Design what keeps a toy aircraft's battery from sliding out of its smooth, open-ended bay.

- The battery weighs 10 g and is 20 mm wide. It lies on a plastic floor, and its flat top is 1.4 mm below a PET film on the underside of a circuit board.
- It enters lengthwise. The top edge of its leading end has a 0.6 mm chamfer.
- The board is held by two screws, 23.8 mm apart across the bay. The push on it should lie on the line between them.
- The battery must stay put up to a pull of 5 N, and come out by hand at 10 N or less.
- Nothing may scratch or dent the pouch.
- The part stays in the aircraft when the battery leaves.
- Yearly need: 200,000.

A soft spring with high friction does this without a latch: a disc of EVA foam, die-cut from self-adhesive strip and stuck to the film.

It is 2 mm thick in a gap of 1.4 mm, so it is squeezed by 30%. At about 70 kPa, a 12 mm disc presses with 113 mm² × 0.07 MPa = 8 N. Friction on foam and floor together, at about 0.9 of that, lets the battery slide at about 7 N, between the 5 and 10 N asked. The pull is to be tested on real foam.

The free foam hangs 0.6 mm below the battery's top, which is the height of the chamfer, so the battery lifts it and does not butt against it.

A disc has no corner to peel, and can be stuck on at any angle. At 12 mm it fits centred between the screws, which take its push directly.

The model, in CadQuery:

```python
"""Friction pad."""

import cadquery as cq

FRICTION_PAD = (12, 2)

result = cq.Workplane("XY").circle(FRICTION_PAD[0] / 2).extrude(FRICTION_PAD[1])
```
